Ten pins a year, for the side joints of a length-adjusting linkage on a powered leg. The pin joins four flat bars and carries a belt idler between them.

Measure outward from the first bar's face. Bars fill 0–3 and 3.2–6.2 mm, and two more 42–45 and 45.2–48.2 mm; all have 8 mm holes. The bars turn against each other a little, only when the length is changed. The idler has two bearings of 8 mm bore, 7 mm wide, with outer faces at 13.8 and 39.8 mm; it runs at 45 rpm. The belt loads it with up to 550 N at its middle.

The idler must not drift along the pin, and the pin must not fall out. The idler and the outer two bars go on after the pin is in place. A fixed plate lies 0.2 mm below the first bar, and a cover at 49 mm. The joint is dry and enclosed.

The idler and the outer bars slide on from the outer end, so from its collar outward the pin is nowhere thicker than the bearings' 8 mm bore. It is turned from C45, 48.2 mm long, and ends flush with the outermost bars, because neither side has room for a head.

The second bar grips an 8.03 mm seat by a press fit, which keeps the pin in. The other bars turn on 7.96 mm. An 11 mm collar between that bar and the idler sets the idler's place and touches only the bearing's inner ring. A circlip in a 7.6 mm groove holds the idler from outside.

The pin is held on both sides of the belt. With 275 N on each bearing, the greatest moment is about 3,100 N mm. An 8 mm section has a modulus of 50 mm³, so the stress is 62 MPa, and C45 needs no hardening. The groove lies near the outer bars, where the moment is about half of that.

The part in build123d (millimetres):

```python
"""Idler pin, along z. Outward is -z, and the first bar's face, from which the brief measures, lies at z = -8.2. The outer two bars are called ties here."""

import math
from build123d import *

PULLEY_FACE = 26
PULLEY_L = 28
PULLEY_Z = -21
COVER_Z = -2
COVER_T = 6
BAR_T = 3
BAR_PLAY = 0.2
TIE_GAP = 39
CIRCLIPS = {8: (7.6, 0.8, 1.5, 3.2, 1.8), 28: (26.6, 1.5, 3.2, 4.7, 4.2)}  # groove, thickness, width, lugs, gap


def section(steps, hole=(), edge=0.4):
    """Half the section of a turned piece. steps: (diameter, from z, to z) along its outside; hole: the same along its bore. Free edges are chamfered."""
    side = lambda rows: [(d / 2, z) for d, z0, z1 in rows for z in (z0, z1)]
    points = side(steps) + (side(hole)[::-1] if hole else [(0, steps[-1][2]), (0, steps[0][1])])
    out = []
    for a, p, b in zip(points[-1:] + points[:-1], points, points[1:] + points[:1]):
        la, lb = math.dist(a, p), math.dist(p, b)
        convex = (p[0] - a[0]) * (b[1] - p[1]) - (p[1] - a[1]) * (b[0] - p[0]) > 0
        if convex and p[0] > 0 and min(la, lb) > 2.4 * edge:
            out += [tuple(u + (v - u) * edge / n for u, v in zip(p, q)) for q, n in ((a, la), (b, lb))]
        else:
            out.append(p)
    return Plane.XZ * Face(Wire.make_polygon(out))


BAR_ZS = [COVER_Z - COVER_T - k * (BAR_T + BAR_PLAY) for k in (1, 2)]  # outer faces of the two layers of bars
KEEPER_Z = BAR_ZS[1] - BAR_PLAY
TIE_ZS = [z - TIE_GAP - BAR_T for z in BAR_ZS]  # and of their ties
LEG_BELT_Z = PULLEY_Z - PULLEY_L / 2
IDLER_Z, IDLER_TOP = LEG_BELT_Z - PULLEY_FACE / 2, LEG_BELT_Z + PULLEY_FACE / 2  # the outer faces of an idler's bearings

with BuildPart() as pin:
    groove, thick = CIRCLIPS[8][:2]
    steps = [(7.96, TIE_ZS[1], IDLER_Z - thick - 0.1), (groove, IDLER_Z - thick - 0.1, IDLER_Z), (8, IDLER_Z, IDLER_TOP), (11, IDLER_TOP, KEEPER_Z), (8.03, KEEPER_Z, BAR_ZS[1] + BAR_T), (7.96, BAR_ZS[1] + BAR_T, BAR_ZS[0] + BAR_T)]
    revolve(section(steps, edge=0.3), Axis.Z)

result = pin.part
```
